An elastic cord holds an emergency parachute's container shut. Your part is the sliding bolt that holds the cord and lets it go.

Put the datum at the M3 ball stud through which a servo rod moves the bolt, in the open position. The servo draws it 15 mm forward to open, with 40 N, or 48 N at stall. Behind the stud, a printed guide runs from 28.5 to 74.5 mm. After a 6 mm gap for the cord comes a keeper from 80.5 to 88.5 mm. The channel through both is 11.2 mm wide and 3.6 mm high. A fixed 2.9 mm screw stands across the channel at 52.5 mm and must stop the bolt at both ends. The cord pulls up to 30 N across the bolt. It must never jam. We need 30 a year.

The channel calls for a flat bar: 10 mm wide and 3 mm thick, with 0.6 mm of play at each edge and 0.3 mm above and below. It is laser-cut from aluminium 6061-T6, which is stiff in this section and doesn't rust in the guide. Tumbling takes off the burrs that could catch the cord.

The tip lies 73 mm behind the stud. Open, it is 1.5 mm inside the guide, so the gap is clear. Shut, it reaches 88 mm, 7.5 mm into the keeper, so the cord can't slip off the end. Both ends are fully rounded, which helps the tip find the keeper.

The slot for the screw is 3.8 mm wide and 17.9 mm long. Less the 2.9 mm screw, that gives exactly 15 mm of travel. Beside it, 3.1 mm of metal remains at each edge: at stall 48 / (2 x 3.1 x 3) = 2.6 MPa. The stud's hole is tapped M3 through the full thickness.

CAD program (build123d, mm):

```python
"""Latch bolt. Its origin is the ball stud's hole; the slot's ends are its two stops."""

from build123d import *

CUT = Mode.SUBTRACT
LATCH_LINK = 55
LATCH_SERVO, LATCH_TRAVEL, BOLT_W, BOLT_T, BOLT_LENGTH = (-38, 430), 15, 10, 3, 72
BOLT_Y = LATCH_SERVO[1] + LATCH_LINK - LATCH_TRAVEL / 2
BOLT_STOP_Y = 530
BOLT_SLOT = 3.8


def discs(d, at, mode=CUT):
    with Locations(*at):
        Circle(d / 2, mode=mode)


def plate(sketch, thick):
    with BuildPart() as part:
        extrude(sketch, thick, dir=(0, 0, 1))
    return part.part


stop = BOLT_STOP_Y - BOLT_Y
with BuildSketch() as sketch:
    with Locations((0, BOLT_LENGTH / 2 - 2)):
        SlotOverall(BOLT_LENGTH + 6, BOLT_W, rotation=90)
    with Locations((0, stop - LATCH_TRAVEL / 2)):
        SlotCenterToCenter(LATCH_TRAVEL + 2.9 - BOLT_SLOT, BOLT_SLOT, rotation=90, mode=CUT)
    discs(3, [(0, 0)])

result = plate(sketch.sketch, BOLT_T)
```
